Between the side tables of a punch press, a fixed brush table carries the sheet over the machine's bed, and four of these posts hold it up. Each stands in an M16 hole, 30 mm deep, in the bed's machined top, and supports a 50 mm square tube whose underside is 219 mm above the bed; an M8 screw comes down through the deck and the tube, 56 mm in all. Two hold-downs of 1.05 kN press near the front pair, so with about 270 kg of table and sheet a post carries at worst (2.1 + 2.65) / 2 = 2.4 kN, and a guard sheet stands 25 mm from the axis of the front posts; the hall has oil mist and metal dust, and 160 posts are needed a year.

A table that lies level needs four posts of one length, which a lathe gives directly: shoulder, stud and top face are turned on one axis from bright C45 bar, then painted.

The body is 40 mm thick. That gives a broad shoulder on the bed and a broad seat under the tube, and leaves 5 mm to the guard sheet, which a 50 mm post would touch. Strength doesn't decide it: even at the cross hole about 850 mm² remain, so 2.4 kN gives 3 MPa.

The M16 stud is 24 mm long and stays clear of the hole's floor. An undercut of 13 mm behind the thread lets the shoulder seat flat on the bed.

The top has an M8 thread 29 mm deep, which takes 24 mm of an 80 mm screw. A 10 mm hole across the post, 48 mm below the top and clear of that thread, takes a bar to tighten it.

CAD program (build123d, mm):

```python
"""Table post. z is measured from the hall's floor; the bed's top, on which the shoulder stands, is at z = 675."""

from collections import namedtuple
from build123d import *

UP = (0, 0, 1)
RIGHT = (1, 0, 0)
FAR = (0, 1, 0)
SIDES = (-1, 1)
BED_Z = 675
DECK_Z = 950
CENTRE_DECK_T = 6
CENTRE_TUBE = 50
POST_X = (-150, 1925)
POST_Y = 200
REAR_POST_X = (-1880, -1420)
Bolts = namedtuple("Bolts", "kind d length places")
FLUSH = "ISO10642"


def aim(point, way, across=None):
    """The place at point whose z axis runs along way."""
    return Location(Plane(origin=point, z_dir=way, x_dir=across))


def bolts(kind, d, length, way, points):
    return Bolts(kind, d, length, [aim(p, way) for p in points])


def about(middle, size):
    return middle - size / 2, middle + size / 2


POSTS, REAR_POSTS = ([(x, s * POST_Y) for x in xs for s in SIDES] for xs in (POST_X, REAR_POST_X))
POST_BOLTS, REAR_POST_BOLTS = (bolts(FLUSH, 8, length, UP, [(*q, DECK_Z) for q in posts]) for length, posts in ((80, POSTS), (30, REAR_POSTS)))
ADD = Mode.ADD
CUT = Mode.SUBTRACT
WAYS = {"X": RIGHT, "Y": FAR, "Z": UP}


def section_plane(axis, at):
    """Sections along X are drawn in (y, z), along Y in (x, z), along Z in (x, y)."""
    return {"X": Plane.YZ.offset(at), "Y": Plane.XZ.offset(-at), "Z": Plane.XY.offset(at)}[axis]


def outline(points, plane=Plane.XY):
    """A polygon; a third number rounds that corner, or chamfers it if it is negative."""
    with BuildSketch(plane) as s:
        Polygon(*[q[:2] for q in points], align=None)
        for u, v, r in (q for q in points if len(q) == 3 and q[2]):
            (fillet if r > 0 else chamfer)(s.vertices().sort_by_distance((u, v, 0))[0], abs(r))
    return s.sketch


def rectangle(u, v, r=0):
    return [(u[0], v[0], r), (u[1], v[0], r), (u[1], v[1], r), (u[0], v[1], r)]


def rod(d, axis, span, *centres, mode=ADD):
    """Round bosses or bores along an axis."""
    with BuildSketch(section_plane(axis, min(span))) as s:
        with Locations(*(centres or [(0, 0)])):
            Circle(d / 2)
    extrude(s.sketch, abs(span[1] - span[0]), dir=WAYS[axis], mode=mode)


def turned(points, mode=ADD):
    """A profile of (diameter, z) revolved about z."""
    revolve(outline([(q[0] / 2, *q[1:]) for q in points], Plane.XZ), Axis.Z, mode=mode)


def groove(diameters, z):
    turned(rectangle(diameters, z), CUT)


CENTRE_TUBE_Z = DECK_Z - CENTRE_DECK_T - CENTRE_TUBE / 2
foot = BED_Z
top = CENTRE_TUBE_Z - CENTRE_TUBE / 2

with BuildPart() as p:
    turned([(0, foot - 24), (16, foot - 24, -1.5), (16, foot), (40, foot, -1), (40, top, -1), (0, top)])  # M16
    groove((13, 17), (foot - 4, foot))
    rod(POST_BOLTS.d, "Z", (top - 29, top), mode=CUT)
    rod(10, "X", about(0, 40), (0, top - 48), mode=CUT)

result = p.part
```
